- The lower half of a robot's ball head, radius 55, with its neck. It turns 60° each way.
- Datum: head centre; x forward, z up, in mm.
- Neck horn: hexagon 17 across flats, two of which face ±y, top at z −55.5, with an M3 centre screw. A steel sleeve, 5 across, stands on the horn up to z −53.3, under a 9 mm washer.
- Neck collar: bore 30.3, from z −55.5 to −50.
- A fixed finger at z −58.8 to −57.1 must stop the head at 65° either way, so that no hand winds up the wires. It comes from in front and ends 12 from the axis; its right flank lies 4 left of the axis, and its rear is bevelled along a line through the axis, 45° to the left of forward.
- Upper half: meets at z 0; screws at (−24, 0) and (12, ±21), in wells that reach down to z −20 and take the posts' tips 1 mm deep.
- Ears: holes of 54 on the y axis. Eyes: holes of 32.6, turned 26° outward. Both are centred on z 0.
- Mouth lamp: 16 by 3.2 at z −27.5.
- Board at z −30: screws at (26, 0) and (−13, ±22.5).
- A wire bundle with small plugs passes down the neck.
- People lift the 23 N robot by the head; the servo stalls at 0.5 N m.
- 3,000 a year, glossy.

Lifting, turning and looks all meet in this shell. I mould it in ABS, 2 mm thick, in a polished cavity.

Parting the ball at its equator cuts every ear and eye hole in half, so they open toward the mould's parting. Only the mouth needs a slide.

The neck narrows to a 30 mm journal in the collar, and under it a closed hexagon takes the horn. Screw, washer and sleeve clamp metal to metal, so the plastic doesn't creep under preload. The washer only keeps the floor down: lifting gives 23 N / 41 mm² = 0.6 MPa.

Beside the hexagon a slot of 10 by 3.6 mm lets the plugs through one by one, and a post above it takes the wires' tie. Two lugs under the journal, 3 mm wide, meet the fixed finger at 65°. At the servo's stall one of them takes 0.5 / 0.013 = 38 N, about 13 mm from the axis. A hand twists harder. On a table the soles slip at about 23 N × 0.8 × 0.055 m = 1 N m, which puts 77 N on a lug, 1.45 mm below its root of 3.3 by 3 mm: 77 × 1.45 / 5 = 22 MPa, while ABS yields at about 40 MPa. With the body held, 1.8 N m reaches that, not counting the lug's hold on the hexagon's wall. So a hard twist may still break a lug, and the first mouldings must be tried that way.

Posts for skull and board rise from the shell, and a lip at the equator lines up the two halves. The posts' pilot holes go 25 mm deep for the skull and 13 mm for the board, well past the screws, which leaves about 2 mm to the glossy outer face. At 21 and 10 mm they would end 5 to 6 mm above it, and the solid feet would leave sink marks under the chin. With the deeper holes the feet are rings, 2.3 mm thick for the skull and 1.6 mm for the board. The skull's are still a little thicker than the wall, and the board's too exceed the 60% of it, 1.2 mm, that is usual behind a glossy face. Both may leave a faint mark, so the first mouldings must be looked at there too.

CAD program (CadQuery, mm):

```python
"""Face shell. The lower half of the head, with the neck, its journal and the seat of the horn."""

import math
import cadquery as cq

HEAD_Z = 423
NECK_Z = 372
WALL = 2
DRAFT = 1
BOSS_DRAFT = 0.6
PLAY = 0.15
SMALL_BOSS = dict(pilot=1.8, clear=2.4, post=4.5, well=4.7)  # for 2.2 thread-forming screws
LARGE_BOSS = dict(pilot=2.4, clear=3.2, post=6, well=6.2)  # for 2.9 thread-forming screws
SPIGOT = 1
CASE_H = 16.5
PIVOT_END = 22
HORN_FOOT = 18.8
HORN_TOP = 26
HORN_AF = 17
HORN_PRESS = 0.08
HUB_WEB = (PIVOT_END, 23.2)
JOURNAL_D = 30
COLLAR_FLANGE = 1
HUB_R = 11.5
FRAME_TOP = 358
HEAD_R = 55
CROWN_Z = 44
NECK_D = 38
EAR_D = 58
EAR_HOLE = 54
EYE_D = 36
EYE_HOLE = 32.6
EYE_TURN = 26
EAR_SEAT, EYE_SEAT = (math.sqrt(HEAD_R**2 - (d / 2) ** 2) for d in (EAR_D, EYE_D))
MOUTH_AT = (44.4, 0, -27.5)
MOUTH = (16, 3.2)
HEAD_SCREWS, HEAD_JOINT = [(-24, 0), (12, 21), (12, -21)], -20
HEAD_BOARD_Z = -30
HEAD_BOARD_HOLES = [(26, 0), (-13, 22.5), (-13, -22.5)]
NECK_SLOT, NECK_SLOT_Y = (10, 3.6), -11.3  # the plugs of the head's harness pass it one by one, outside the horn's socket
NECK_POST, NECK_POST_AT = (3, 12), (3, -7.8)  # the harness is tied to it above the slot
NECK_SLEEVE = (5, 5)
KEY_W = 3
KEY_H = 1.2
NECK_RANGE = (-60, 60)
OVERRUN = 5
NECK_FINGER = (4, 24, 45)
NECK_LUG = (3, 2.7)


def tan(degrees):
    return math.tan(math.radians(degrees))


def slab(size, z0, z1, r=0, inset=0, draft=DRAFT):
    """A rectangular extrusion that narrows by its draft from z0 to z1."""
    ends = []
    for z, d in ((z0, inset), (z1, inset + abs(z1 - z0) * tan(draft))):
        end = cq.Sketch().rect(size[0] - 2 * d, size[1] - 2 * d)
        if r:
            end = end.vertices().fillet(r - d)
        ends.append(end.moved(cq.Location(cq.Vector(0, 0, z))))
    return cq.Workplane("XY").placeSketch(*ends).loft(ruled=True)


def rod(d, z0, z1, places=((0, 0),), draft=0):
    """Rounds of diameter d at z0 that widen by their draft toward z1."""
    start, way, long = cq.Vector(0, 0, z0), cq.Vector(0, 0, math.copysign(1, z1 - z0)), abs(z1 - z0)
    if draft:
        solid = cq.Solid.makeCone(d / 2, d / 2 + long * tan(draft), long, start, way)
    else:
        solid = cq.Solid.makeCylinder(d / 2, long, start, way)
    return cq.Workplane("XY").pushPoints(list(places)).eachpoint(lambda loc: solid.moved(loc), combine=True)


def turned(profile):
    """A body of revolution about z through (radius, z)."""
    return cq.Workplane("XZ").polyline(profile).close().revolve(360, (0, 0, 0), (0, 1, 0))


def posts(places, tip, root, within, boss, depth):
    """Posts for thread-forming screws: their bodies, and their pilot holes."""
    way = math.copysign(1, root - tip)
    bodies = rod(boss["post"], tip, root, places, BOSS_DRAFT).intersect(within)
    return bodies, rod(boss["pilot"], tip - way, tip + way * depth, places, -BOSS_DRAFT)


def side_plane(turn, seat):
    """Faces outward at an angle about z, with its y axis up."""
    c, s = math.cos(math.radians(turn)), math.sin(math.radians(turn))
    return cq.Plane(origin=(seat * c, seat * s, 0), xDir=(-s, c, 0), normal=(c, s, 0))


EARS = [side_plane(way * 90, EAR_SEAT) for way in (1, -1)]
EYES = [side_plane(way * EYE_TURN, EYE_SEAT) for way in (1, -1)]
MOUTH_SEAT = cq.Plane(origin=MOUTH_AT, xDir=(0, 1, 0), normal=(1, 0, 0))
NECK_FOOT = NECK_Z + COLLAR_FLANGE + 0.5 - HEAD_Z
NECK_HORN = FRAME_TOP - CASE_H - HEAD_Z  # the neck servo's middle
NECK_FLOOR = HUB_WEB[1] + NECK_SLEEVE[1]  # from there to the top of the sleeve, which is level with the neck's floor


def on_ball(degrees, radius):
    return radius * math.cos(math.radians(degrees)), radius * math.sin(math.radians(degrees))


def head_form(inset=0):
    """The whole head: a ball, flatter under the chin and cut off level at the top. This part uses what lies below z = 0."""
    r, deck, floor = HEAD_R - inset, CROWN_Z - inset, NECK_Z + 4 - HEAD_Z + inset
    return (
        cq.Workplane("XZ")
        .moveTo(math.sqrt(r**2 - deck**2), deck)
        .threePointArc(on_ball(0, r), on_ball(-35, r))
        .tangentArcPoint((12, floor), relative=False)  # chin
        .lineTo(0, floor)
        .lineTo(0, deck)
        .close()
        .revolve(360, (0, 0, 0), (0, 1, 0))
        .rotate((0, 0, 0), (0, 0, 1), 180)
    )


def head_opening(plane, hole):
    """The hole for an ear or eye, half in each shell, with a keyway at the bottom."""
    start = cq.Workplane(plane).workplane(offset=-8)
    keyway = start.center(0, (0.6 - KEY_H - hole) / 2).rect(KEY_W + 0.2, KEY_H + 0.6 + 0.2).extrude(20)
    return cq.Workplane(plane).workplane(offset=-8).circle(hole / 2).extrude(20).union(keyway)


def head_seat(plane, d):
    return cq.Workplane(plane).workplane(offset=-0.02).circle(d / 2 + 1).extrude(12.02)


def neck_bore():
    floor = NECK_HORN + NECK_FLOOR
    return turned([(0, floor), (JOURNAL_D / 2 - WALL, floor), (JOURNAL_D / 2 - WALL + 0.2, NECK_FOOT + WALL),
                   (NECK_D / 2 - WALL, NECK_FOOT + WALL), (NECK_D / 2 - WALL + 0.3, -38), (0, -38)])


def neck_slot():
    return slab(NECK_SLOT, NECK_HORN + HORN_TOP - 1, NECK_FOOT + WALL + 1, r=1, draft=-BOSS_DRAFT).translate((0, NECK_SLOT_Y, 0))


def neck_lugs(top):
    """Under the journal: one meets the flank of the fixed finger when the head is turned left, the other its bevel"""
    (near, _, bevel), (wide, high), (right, left) = NECK_FINGER, NECK_LUG, NECK_RANGE
    within = rod(JOURNAL_D - 0.3, top + 0.5, top - high - 1, draft=-DRAFT)
    x0, x1 = HUB_R - 1.1, JOURNAL_D
    return [
        slab((x1 - x0, wide), top + 0.5, top - high, draft=BOSS_DRAFT)
        .translate(((x0 + x1) / 2, y + wide / 2, 0))
        .rotate((0, 0, 0), (0, 0, 1), turn)
        .intersect(within)
        for turn, y in ((-left - OVERRUN, near - wide), (bevel - right + OVERRUN, 0))
    ]


def mouth_hole(reach=6):
    hole = slab(MOUTH, -1.5, reach, r=1.5, inset=-0.03, draft=-BOSS_DRAFT)
    return cq.Workplane(obj=hole.val().moved(cq.Location(MOUTH_SEAT)))


def horn_socket(z0, z1):
    """A hexagon with corners on +x and -x that widens from z0 down to z1."""
    across = HORN_AF - HORN_PRESS
    wider = across + 2 * (z0 - z1) * tan(BOSS_DRAFT)
    return (
        cq.Workplane("XY", origin=(0, 0, z0))
        .polygon(6, across * 2 / math.sqrt(3))
        .workplane(offset=z1 - z0)
        .polygon(6, wider * 2 / math.sqrt(3))
        .loft(ruled=True)
    )


foot, step, floor = NECK_HORN + HORN_FOOT + 0.2, NECK_HORN + HORN_TOP - 1, NECK_HORN + NECK_FLOOR
neck = [(0, foot), (11.3, foot), (11.5, step), (JOURNAL_D / 2 - 0.08, step), (JOURNAL_D / 2, NECK_FOOT), (NECK_D / 2 - 0.3, NECK_FOOT),
        (NECK_D / 2, NECK_FOOT + 4), (NECK_D / 2 + 7, NECK_FOOT + 9), (0, NECK_FOOT + 9)]
# The pilot holes reach down to the wall, as solid feet would leave sink marks in the glossy face
shell_posts, shell_pilots = posts(HEAD_SCREWS, HEAD_JOINT + SPIGOT, -HEAD_R, head_form(1), LARGE_BOSS, 25)
board_posts, board_pilots = posts(HEAD_BOARD_HOLES, HEAD_BOARD_Z, -HEAD_R, head_form(1), SMALL_BOSS, 13)

face = head_form().intersect(rod(200, -80, 0)).union(turned(neck))
face = face.cut(head_form(WALL)).cut(neck_bore())
lip = turned([(HEAD_R - 1.97, 0), (HEAD_R - 1.03, 0), (HEAD_R - 1.05, 1.3), (HEAD_R - 1.97, 1.3)])
face = face.union(lip.rotate((0, 0, 0), (0, 0, 1), 180))

for planes, hole, d in ((EARS, EAR_HOLE, EAR_D), (EYES, EYE_HOLE, EYE_D)):
    for plane in planes:
        face = face.cut(head_opening(plane, hole)).cut(head_seat(plane, d))
face = face.cut(mouth_hole())

face = face.cut(horn_socket(NECK_HORN + HORN_TOP, foot - 1)).cut(rod(NECK_SLEEVE[0] + 2 * PLAY, foot, -40))
flat = slab((JOURNAL_D, NECK_SLOT[1]), step, foot - 1, draft=-BOSS_DRAFT).translate((0, NECK_SLOT_Y, 0))
face = face.cut(neck_slot()).cut(flat)  # and a flat under it

neck_post = rod(NECK_POST[0], floor + NECK_POST[1], floor - 1, [NECK_POST_AT], BOSS_DRAFT)
for body in (shell_posts, board_posts, neck_post, *neck_lugs(step)):
    face = face.union(body)
face = face.cut(shell_pilots).cut(board_pilots)

result = face
```
